Hold one run of a 32 mm AT10 toothed belt to a fixed plate. That is this part's whole job in a lifting column; we build 300 a year.

Datum (mm): the root of the belt's teeth is z 0, z points to the plate, y is up along the belt. The belt's back fills z 0 to 2, and the plate's face is at z 37.5. Two M8 screws come through the plate at x ±9, y 16, and reach 15 past its face. Behind the belt lies a toothed bar, 54 wide and 100 long, 9.5 thick, that locks ten teeth; it has M5 threads at x ±20.5, y ±30.

The belt pulls upward with 1.2 kN in work, and 5 kN is its rating. A moving rack passes at x 29.8 on one side, and a guide block stands at 58 on the other.

The clamp fills the gap between belt and plate and presses the belt onto the toothed bar. It is a milled 6061 block, 54 x 100 mm like the bar and 37.5 mm high. Its edge at 27 mm clears the rack by 2.8 mm.

A groove 33 mm wide and 2 mm deep takes the belt's back, so the belt is guided sideways and the block's edges close on the bar.

Four M5 screws come from the plate's side. Their heads are sunk until 21 mm of block remains, so an M5 x 30 reaches 9 mm into the bar.

The M8 threads are blind, 17 mm deep with 3 mm more for the tap, and end well short of the belt. At 5 kN the belt tips the block about its top edge, 34 mm from these screws: 5 x 37.5/34 = 5.5 kN, shared by two M8.

CAD program (CadQuery, mm):

```python
"""Head clamp."""

import math
import cadquery as cq

GUIDE_20_HEIGHT = 30
Y_SEAT_DEPTH = 1
STAGE_X = 300
PULLEY_X = 365
PULLEY_D = 108
BELT_W = 32
BELT_BACK = 2
BELT_TOOTH = (5, 2.5)
CLAMP_W = 54
JAW_L = 100
HEAD_FACE = STAGE_X - GUIDE_20_HEIGHT + Y_SEAT_DEPTH
BELT_ROOT = PULLEY_D / 2 + BELT_TOOTH[1]
PITCH = {8: 1.25}
CLEARANCE = {5: 5.5}
COUNTERBORE = {5: 10}

height = PULLEY_X - BELT_ROOT - HEAD_FACE

# M5x30 jaw screws, counterbored where the piece is thicker than the grip
jaw_d, jaw_grip = 5, 21

# M8x35 clamp screws in tapped holes, blind with room for the tap
clamp_d, clamp_length, clamp_grip = 8, 35, 20
pitch = PITCH[clamp_d]
thread_depth = math.ceil(clamp_length - clamp_grip + 1.5 * pitch)
drill_depth = thread_depth + math.ceil(2 * pitch)

clamp = (
    cq.Workplane("XY")
    .box(CLAMP_W, JAW_L, height, centered=(True, True, False))
    .edges("|Z")
    .fillet(3)
    .cut(cq.Workplane("XY").box(BELT_W + 1, JAW_L, BELT_BACK, centered=(True, True, False)))
    .faces(">Z")
    .workplane(origin=(0, 0, height))
    .rarray(2 * 20.5, 2 * 30, 2, 2)
    .cboreHole(CLEARANCE[jaw_d], COUNTERBORE[jaw_d], height - jaw_grip)
    .faces(">Z")
    .workplane(origin=(0, 0, height))
    .pushPoints([(-9, 16), (9, 16)])
    .cboreHole(round(clamp_d - pitch, 1), clamp_d, thread_depth, depth=drill_depth)
)

result = clamp
```
